- Bolts a hollow sheet-steel pedestal, which carries a cup tower, to a kiosk's counter.
- Datum: the pedestal's front left outer corner on the counter; x right, y back.
- Around it: the pedestal's wall, to which it is welded; inside faces at x 378.1, y 1.9 and y 398.1, corner radius 16.1. On the left a lining sheet, fitted later, comes down at x 110 to 112.
- Screws: M6 × 16 from below, through 7.8 mm of deck and counter, at x 150 and 330, y 42 and 358.
- Cables come up at x 326, y 200 through a rubber bush with a 46 mm rim.
- Load: someone pulls sideways with 200 N at the tower's top, 990 mm up.
- Hidden indoors; 60 per year.

The pull makes 200 N × 0.99 m = 198 N m. If the foot tips about its left edge at x 122, the two right-hand screws are 208 mm away and take 476 N each, which M6 holds easily. What matters is thread in the plate: an M6 × 16 has 16 − 7.8 = 8.2 mm left. A plate of 9.53 mm takes all of it, so the foot is tapped directly and needs no nuts inside a closed pedestal.

It is laser-cut from S235, drilled and tapped, and welded to the thin wall from inside before the lining goes in. Three sides follow the wall's inner faces at a distance of 0.5 mm, round the corners too, whose radius is 15.6 mm. The left edge stands 10 mm clear of the lining. The wall measures 396.2 mm inside from front to back; a plate of that size would have no play, and a bent wall is never that true. So the plate measures 395.2 mm, and the weld bridges the gap.

A 47 mm hole goes over the bush's rim, so the plate lies flat on the counter. The pedestal is coated after welding, with the four threads plugged, or the screws won't go in.

The part in OpenSCAD (millimetres):

```openscad
// Pedestal foot. The origin is the middle of the kiosk, on the counter; the pedestal's front left outer corner lies at x 410, y -372.

$fn = 96;

SKIN = 1.9;
PAD = 9.53;
WIDTH = 1600;
DEPTH = 1200;
GROMMET_D = 40;
GROMMET = [736, -172];  // through the counter
PEDESTAL_X = [410, 790];
PEDESTAL_Y = [-372, 28];
PEDESTAL_R = 18;
WALL_PLAY = 0.5;  // on each side that meets the bent wall; the weld bridges it
TOE_X = 520;
PEDESTAL_BOLTS = [for (x = [560, 740], y = [-330, -14]) [x, y]];
eps = 0.01;

// Holes between two levels.
module rounds(points, d, z0, z1) {
    for (p = points)
        translate([p[0], p[1], z0 - eps])
            cylinder(d = d, h = z1 - z0 + 2 * eps);
}

// A rectangle with its corners rounded by r.
module rect(x0, x1, y0, y1, r = 0) {
    translate([x0, y0])
        offset(r = r)
            translate([r, r])
                square([x1 - x0 - 2 * r, y1 - y0 - 2 * r]);
}

module pedestal_inside(play = 0) {
    inset = SKIN + play;
    rect(PEDESTAL_X[0] + inset, PEDESTAL_X[1] - inset,
         PEDESTAL_Y[0] + inset, PEDESTAL_Y[1] - inset,
         PEDESTAL_R - inset);
}

difference() {
    linear_extrude(height = PAD)
        intersection() {
            pedestal_inside(WALL_PLAY);
            rect(TOE_X + 12, WIDTH, -DEPTH, DEPTH);
        }
    rounds(PEDESTAL_BOLTS, 6, 0, PAD);
    rounds([GROMMET], GROMMET_D + 7, 0, PAD);
}
```
